An air cylinder raises and lowers a tool slide. This piece joins its rod to the slide without passing on any misalignment. Heights are from the slide's top face, on the rod's axis.

- Rod end: flat face 10 mm across at +14, with an M5 thread 10 deep.
- Slide: a T-slot, open from the side. Its mouth is 6 wide, from 0 to -4; its chamber runs from -4 to -9.1 and is 10 high across the axis.
- The slide may sit up to 0.5 mm off the rod's axis in any direction.
- Lost motion along the axis: 0.1 mm at most.
- Load at 8 bar: 392 N pushing, 330 N pulling, reversing at every lift.
- It must be tightened with the slide absent and only simple tools.
- Oil mist and cutting dust.
- 400 a year.

A rigid joint would bend the rod whenever slide and cylinder disagree, so the slide's end is a loose head. It is 9 mm across and 5 long, in a chamber of 5.1, which leaves 0.1 mm of lost motion. The neck is 5 mm in a 6 mm mouth, and both head and neck can shift 0.5 mm each way.

Above the neck, a 9 mm body 13.1 long bridges the gap and seats on the rod's end face, so pushing loads bypass the thread. Pulling goes through the undercut behind the M5 thread, 3.8 mm across: 330 N / 11.3 mm² = 29 MPa.

A 3 mm cross hole in the body takes a tommy bar for tightening. All diameters share one axis, so it is turned from bar and then cross-drilled. Stainless 303 cuts freely and does not rust in the dust.

The model, in build123d:

```python
"""Rod link. z runs up from the lower end of its head, which lies 9.1 below the slide's top face."""

from math import cos, dist, radians, sin
from typing import NamedTuple
from build123d import *

class Step(NamedTuple):
    """One diameter of a turned piece, counted from its lower end. edge: the chamfer of its outer corners."""
    d: float
    length: float
    edge: float = 0.3
    pitch: float = 0
    knurl: bool = False


class Turned(NamedTuple):
    outside: list
    inside: list = []
    sole: tuple = ()  # a crowned lower end: diameter of its flat, rise to the rim, radius round the rim


class Drilling(NamedTuple):
    """A hole that starts at a point and runs one way. head: (diameter, depth) of a counterbore; sink: diameter of a countersink."""
    at: tuple
    way: tuple
    d: float
    depth: float
    thread: float = 0
    thread_depth: float = 0
    head: tuple = (0, 0)
    sink: float = 0
    flat: bool = False
    reamed: bool = False


def total(steps):
    return sum(s.length for s in steps)


def polar(r, angle, z):
    return r * cos(radians(angle)), r * sin(radians(angle)), z


def inward(d, angle, z):
    """Start and way of a radial hole in a round piece."""
    return polar(d / 2, angle, z), polar(-1, angle, 0)


HOUSING_Y = 81
HOUSING_L = 61
HOUSING_END = HOUSING_Y + HOUSING_L
LIFT_Y = 162
LIFT_ROD_OUT = 6
LINK_LIP = 4
LINK_PLAY = 0.1
LINK_HEAD, LINK_NECK = Step(9, 5), Step(5, LINK_LIP + 1)
LINK_Y = HOUSING_END - LINK_LIP - LINK_PLAY - LINK_HEAD.length
ROD_LINK = Turned([LINK_HEAD, LINK_NECK, Step(LINK_HEAD.d, LIFT_Y - LIFT_ROD_OUT - LINK_Y - total([LINK_HEAD, LINK_NECK])), Step(3.8, 1.3), Step(5, 6.7, 0.5, 0.8)])
LINK_HOLES = [Drilling(*inward(LINK_HEAD.d, 0, 16), 3, 10)]  # for a tommy bar


def outline(points, plane=Plane.XY):
    """A sketch through points (x, y) or (x, y, corner radius)."""
    with BuildSketch(plane) as sketch:
        Polygon(*(p[:2] for p in points), align=None)
        for x, y, r in (p for p in points if len(p) > 2 and p[2]):
            fillet(sketch.vertices().sort_by_distance((x, y, 0))[0], r)
    return sketch.sketch


def half_section(piece):
    """Points (radius, z, corner radius) of a turned piece, up its outside and down its inside, with the outer corners chamfered."""
    def side(steps):
        return [(s.d / 2, total(steps[:k + end]), s.edge) for k, s in enumerate(steps) for end in (0, 1)]

    raw = side(piece.outside) + side(piece.inside or [Step(0, total(piece.outside))])[::-1]
    raw = [p for p, before in zip(raw, raw[-1:] + raw) if dist(p[:2], before[:2]) > 1e-6]
    points = []
    for a, b, c in zip(raw[-1:] + raw, raw, raw[1:] + raw[:1]):
        back, ahead = dist(a[:2], b[:2]), dist(b[:2], c[:2])
        turn = (b[0] - a[0]) * (c[1] - b[1]) - (b[1] - a[1]) * (c[0] - b[0])
        edge = min(b[2], 0.4 * back, 0.4 * ahead)
        if piece.sole and b is raw[0]:
            points += [(piece.sole[0] / 2, 0, 0), (b[0], *piece.sole[1:])]
        elif turn > 1e-9 and b[0] and edge > 0.09:
            points += [(b[0] + (p[0] - b[0]) * edge / s, b[1] + (p[1] - b[1]) * edge / s, 0) for p, s in ((a, back), (c, ahead))]
        elif abs(turn) > 1e-9:
            points.append((*b[:2], 0))
    return points


def turn(piece):
    """Revolves a turned piece about z."""
    revolve(outline(half_section(piece), Plane.XZ), Axis.Z)


def drill(*holes):
    """Cuts holes with their counterbores, countersinks, threads and drill points."""
    for h in holes:
        steps = [(d / 2, deep) for d, deep in (h.head, (h.thread, h.thread_depth)) if d]
        steps += [(h.d / 2, h.depth)] * (not steps or steps[-1][1] < h.depth)
        wall = [(r, z) for (r, deep), start in zip(steps, [0] + [s[1] for s in steps]) for z in (start, deep)]
        if h.sink:
            wall[:1] = [(h.sink / 2, 0), (wall[0][0], h.sink / 2 - wall[0][0])]
        axis = Plane(h.at, z_dir=h.way)
        section = Plane(h.at, x_dir=axis.x_dir, z_dir=-axis.y_dir)
        revolve(outline([(0, 0), *wall, (0, h.depth + (0 if h.flat else 0.3 * h.d))], section), Axis(h.at, h.way), mode=Mode.SUBTRACT)


def turned_piece(piece, *holes):
    with BuildPart() as part:
        turn(piece)
        drill(*holes)
    return part.part


result = turned_piece(ROD_LINK, *LINK_HOLES)
```
